- Closes the magnetic circuit behind six magnets in a hand-held barrel, which drag an armature through a tube wall.
- Datum: the barrel's axis. The barrel's bore is 43.6 mm.
- The magnets are 30 long, 10 wide and 5 thick, with poles alternating. They lie in a cage 38.9 outside and 30 long, and their outer corners reach 19.4 from the axis.
- The magnets give at most 0.85 T at their faces; half of each one's flux passes to each neighbour.
- Plastic bushes close on both ends of the cage, and must bear on the cage alone.
- A countersunk M2 x 6 screw through the barrel, at mid-length and midway between two magnets, holds the stack. Its tip, 17.4 from the axis, keys the cage.
- Drive loads: 12 N along, 0.3 N m round. Air, room temperature.
- 50 a year.

The flux needs a soft magnetic path, and the room for it is a thin ring between cage and barrel. Mild steel tube gives that cheaply. It is turned, then nickel-plated against rust from handling.

The ring is 43.5 outside and 39 inside, which leaves 0.1 mm on the diameter at each fit. Its wall is 2.25. With half of a 10 mm magnet's flux in it, the steel carries up to 0.85 x 5 / 2.25 = 1.9 T, which is near saturation. The screw's hole lies midway between two magnets, where this flux is greatest, and leaves 27.4 of the ring's length. There the steel would have to carry 0.85 x 5 x 30 / (2.25 x 27.4) = 2.1 T. It saturates at that spot and some flux leaks out, so the coupling's pull has to be measured. A thicker wall would need a larger barrel.

The ring is 29.4 long, 0.3 short of the cage at each end, so the bushes close on the cage.

One radial M2 thread at mid-length takes the barrel's screw. It goes right through the wall, so the tip can pass on into the cage. The masked thread stays free of plating.

The part in build123d (millimetres):

```python
"""Yoke."""

from build123d import *

SMALL_EDGE = 0.3
SLIP = 0.1  # on the diameter of a seat for a machined piece
SUNK_M2 = (2, 4.48, 1.3)
SUNK_SCREW_L = 6
BARREL_SEAT = 43.6
MAGNET_L = 30
YOKE_BORE = 39
STACK_PLAY = 0.3


def spin(angle):
    return Rot(0, 0, angle)


def radial(angle, r, z=0):
    """A place at radius r whose z points away from the axis."""
    return spin(angle) * Pos(r, 0, z) * Rot(0, 90, 0)


def annulus(outside, bore, z=0):
    with BuildSketch(Plane.XY.offset(z)) as section:
        Circle(outside / 2)
        Circle(bore / 2, mode=Mode.SUBTRACT)
    return section.sketch


def rims(part, d, z=None):
    """The circular edges of that diameter, at that height if one is given."""
    return [e for e in part.edges().filter_by(GeomType.CIRCLE) if abs(2 * e.radius - d) < 1e-4 and (z is None or abs(e.arc_center.Z - z) < 1e-4)]


with BuildPart() as part:
    extrude(annulus(BARREL_SEAT - SLIP, YOKE_BORE, STACK_PLAY), MAGNET_L - 2 * STACK_PLAY)
    chamfer(rims(part, BARREL_SEAT - SLIP) + rims(part, YOKE_BORE), SMALL_EDGE)
    with Locations(radial(0, BARREL_SEAT / 2, MAGNET_L / 2)):
        Hole(SUNK_M2[0] / 2, SUNK_SCREW_L)

result = part.part
```
